The camera of an underwater vehicle looks out through a stepped glass window, and a metal ring holds that glass down on its O-ring. Glass and metal must not touch; your piece goes between them.

The glass has a flange of Ø48 and, in front of it, a step of Ø39. The ring's ledge faces the flange, with a bore of Ø39.3 inside a recess of Ø48.3. Once the ring is screwed home, the two flat faces are 0.85 mm apart. Your piece must keep the glass pressed on its O-ring on deck, where no water pressure helps. It sits in sea water, sun and frost, from -10 to 45 °C. We need 2,000 a year.

The gap is fixed at 0.85 mm, so the choice is what to squeeze into it. A flat ring die-cut from 1 mm silicone sheet is compressed by 15%: enough to press on the glass all round and to take up small errors in the metal. Silicone stays elastic in frost and stands sun and sea water. A flat ring needs only a simple cutting die.

Rubber keeps its volume, so it needs room to spread. The ring is Ø39.5 inside and Ø47 outside. Squeezed to 0.85 mm, its area grows from 510 to 600 mm², which widens it by about 0.66 mm. There is 0.25 mm free at the glass step and 0.65 mm at the recess wall, 0.9 mm together, so it doesn't jam solid. The inner clearance also lets it drop over the step without stretching.

CAD program (CadQuery, mm):

```python
"""Window gasket."""

import cadquery as cq

WINDOW_D = 39
WINDOW_FLANGE_D = 48
GASKET_THICK = 1

gasket = (
    cq.Workplane("XY")
    .circle(WINDOW_FLANGE_D / 2 - 0.5)
    .circle(WINDOW_D / 2 + 0.25)
    .extrude(GASKET_THICK)
)

result = gasket
```
